When a dryer's relief valve or rupture disc opens, CO2 at up to 128 bar must leave by a connection of its own at the rear; each machine has two, so 80 are needed a year. The part sits in a Ø20.5 hole in a 5 mm steel lug; from the front, a fitting with an R1/8 taper thread brings a 6.35 mm tube of 4.55 mm bore, and from the rear the room's exhaust pipe screws in with a G1/4 male thread that seals on a face. The pipe comes through a Ø26 hole in a sheet panel, whose inner face lies 23.5 mm behind the lug's rear face and which must slide 12 mm down before it can be taken off, and escaping CO2 may chill the part to −78 °C.

Nothing in this part may throttle the escaping gas, so its 4.6 mm passage is no narrower than the tube's 4.55 mm bore. 316L stays tough at −78 °C, and the part is turned from 24 mm hexagon bar.

The front end is an M20 × 1 thread, 17 mm long. It goes through the 5 mm lug and leaves 12 mm for a nut, and its end is tapped Rp1/8 for the tube's fitting.

Behind the lug the hexagon is 22 mm long, so it ends 1.5 mm short of the panel. If it reached into the Ø26 hole, the panel could not slide down. The flats give a spanner hold, and the end face seats the pipe's seal round a G1/4 thread 11 mm deep.

If the room's pipe were blocked, the full 128 bar would stand inside. The 5.4 mm wall round the G1/4 thread is thick for its bore, and its inside then sees 12.8 × (24² + 13.2²)/(24² − 13.2²) = 24 MPa, far below the 170 MPa at which 316L yields.

The model, in OpenSCAD:

```openscad
// Burst outlet. Takes the pipe that leads CO2 from relief valve or rupture disc to the room's exhaust.
// z = 0 is the lug's rear face, and z points to the rear.

$fn = 96;
eps = 0.01;

// threads: diameter and pitch
M20_FINE = [20, 1];
R_1_8 = [9.728, 0.907];
G_1_4 = [13.157, 1.337];
UNDERCUT = [18.4, 1.5];  // thread relief: diameter and width
PASSAGE = 4.6;
PORT_DEEP = 8;
LONG_PORT = 13;
SEAL_T = 2;
BURST_AF = 24;
BURST_L = 22;
BURST_IN = 17;

module hexagon(flats, z0, z1) {
    translate([0, 0, z0])
        cylinder(d = flats / cos(30), h = z1 - z0, $fn = 6);
}

// The profile (r, z), revolved about z.
module turned(points) {
    rotate_extrude() polygon(points);
}

module drill(d, depth) {
    turned([[0, eps], [d / 2, eps], [d / 2, -depth], [0, -depth - 0.3 * d]]);
}

// The tapping drill: stocked in tenths up to 14.
function core(thread) = round(10 * (thread[0] - thread[1])) / 10;

// A pipe thread with its run-out, and the passage behind it.
module port(thread, reach, deep = PORT_DEEP) {
    translate([0, 0, -deep])
        cylinder(d = thread[0], h = deep + eps);
    drill(core(thread), deep + 2 * thread[1]);
    drill(PASSAGE, reach);
}

// Profile of a male thread under z = 0: chamfer, thread and the relief at its shoulder.
function screwed_end(thread, length) =
    let (r = thread[0] / 2, root = UNDERCUT[0] / 2, relief = UNDERCUT[1])
    [[root, -length], [r, r - root - length], [r, -relief], [root, -relief], [root, 0]];

// Profile along a hexagon, whose corners it bevels at 30 degrees from the diameter of its face.
function spanner_flats(flats, z0, z1) =
    let (r = (flats - 1) / 2, beyond = 0.6 * flats, bevel = (beyond - r) * tan(30))
    [[r, z0], [beyond, z0 + bevel], [beyond, z1 - bevel], [r, z1]];

// The profile, turned on a hexagon bar.
module from_hexagon(flats, points) {
    intersection() {
        turned(points);
        hexagon(flats, points[0][1] - 1, points[len(points) - 1][1] + 1);
    }
}

difference() {
    from_hexagon(BURST_AF, concat(
        [[0, -BURST_IN]],
        screwed_end(M20_FINE, BURST_IN),
        spanner_flats(BURST_AF, 0, BURST_L),
        [[0, BURST_L]]
    ));
    translate([0, 0, BURST_L])
        port(G_1_4, BURST_L, deep = LONG_PORT - SEAL_T);  // ISO 228 G1/4
    translate([0, 0, -BURST_IN])
        mirror([0, 0, 1])
            port(R_1_8, BURST_L);
}
```
